When a drone's propeller blades are folded for the van, a strap ties their tips to the arm. We need a small catch for the strap's loop, at a clamp collar on the arm. It shares the collar's lower M6 screw, which runs level and square to the arm, and lies against the flat side of a lug 20 mm wide.

From the screw's axis, the loop should sit 22 to 38 mm outboard and pull upward with up to 50 N. It must slip on from below by hand and not shake off under tension. The catch stays on in flight, in rain. The yearly need is 240.

An upward pull and a loop that slips on from below call for a hook that opens downward. A flat one does the job, laser-cut from 2 mm 5052-H32, because the strap pulls in the plane of the sheet.

From the 6.6 mm screw hole the strip runs outboard, steps up beyond the lug and turns down again as a finger 10 mm wide. That leaves a notch 16 mm wide, whose roof is 8 mm above the screw. The finger reaches 14 mm below the roof, so a taut loop can't slide off the end.

The narrowest place is the sloping step, about 6 mm wide. With 50 N at the far side of the notch, 18 mm away, it sees about 80 MPa, less than half of what this alloy yields at. All corners are rounded and the part is tumbled, so that it doesn't cut the strap or a hand.

CAD program (CadQuery, mm):

```python
"""Collar tab. Hangs outboard from the collar's lower screw, which is the origin."""

import cadquery as cq

COLLAR_TAB_T = 2
CLEAR = {3: 3.4, 4: 4.5, 5: 5.5, 6: 6.6, 8: 8.4, 10: 10.5}

inner_corner = cq.Vector(38, 0, 8)

tab = (
    cq.Workplane("XZ")
    .polyline([(-8, -7), (14, -7), (22, 8), (38, 8), (38, -6), (48, -6), (48, 15), (21, 15), (12, 6), (-8, 6)])
    .close()
    .extrude(COLLAR_TAB_T / 2, both=True)
)
tab = tab.edges("|Y").filter(lambda e: (e.Center() - inner_corner).Length > 1).fillet(3)
tab = tab.edges(cq.selectors.NearestToPointSelector(inner_corner.toTuple())).fillet(2)
tab = tab.faces("<Y").workplane(origin=(0, 0, 0)).hole(CLEAR[6])

result = tab
```
